- A satellite's arms open on hinges, each slowed by an oil damper with its own 2 W heater. This part sits between damper and hinge and keeps the heat in the damper.
- Damper flange: 36 mm diameter with a 16 mm hole in the middle, two M3 screws 28 mm apart through it into the hinge.
- Hinge face: flat metal, 44 mm wide round the axis. A 10 mm shaft turns through it and stands out 15 mm; the damper's drive needs at least 11 mm of that.
- The damper's torque, up to 3.6 N m, passes through this joint.
- Goal: the damper at least 15 K warmer than the hinge.
- Vacuum, cold. One more of these parts carries a position sensor with the same flange.
- 32 a year.

Acetal conducts heat several hundred times worse than aluminium, yet is stiff enough to be clamped. Under the flange about 800 mm2 is in contact. At 3 mm thick it passes 0.31 x 0.0008 / 0.003 = 0.083 W/K, so 2 W holds the damper up to 24 K above the hinge. The screws and the shaft take some of that, and a cold test must show how much.

Three millimetres also leaves 12 mm of shaft for the damper's drive. The disc is 40 mm across, 2 mm beyond the flange all round, and stays within the hinge's face. Its 12 mm bore clears the turning shaft by 1 mm. Two 3.4 mm holes pass the screws, each of which takes about 130 N from the torque.

It is a flat shape, so it is laser-cut from sheet and needs no further work.

CAD program (build123d, mm):

```python
"""Insulator."""

from build123d import *

BUSH_D = 12
DAMPER_D = 36
DAMPER_SCREWS = 28
INSULATOR_T = 3
CLEAR = {2: 2.4, 3: 3.4, 4: 4.5, 5: 5.5, 6: 6.6, 8: 9}
DAMPER_SPOTS = [(k * DAMPER_SCREWS / 2, 0) for k in (1, -1)]

with BuildPart() as disc:
    with BuildSketch():
        Circle(DAMPER_D / 2 + 2)
        Circle(BUSH_D / 2, mode=Mode.SUBTRACT)
        with Locations(*DAMPER_SPOTS):
            Circle(CLEAR[3] / 2, mode=Mode.SUBTRACT)
    extrude(amount=INSULATOR_T)

result = disc.part
```
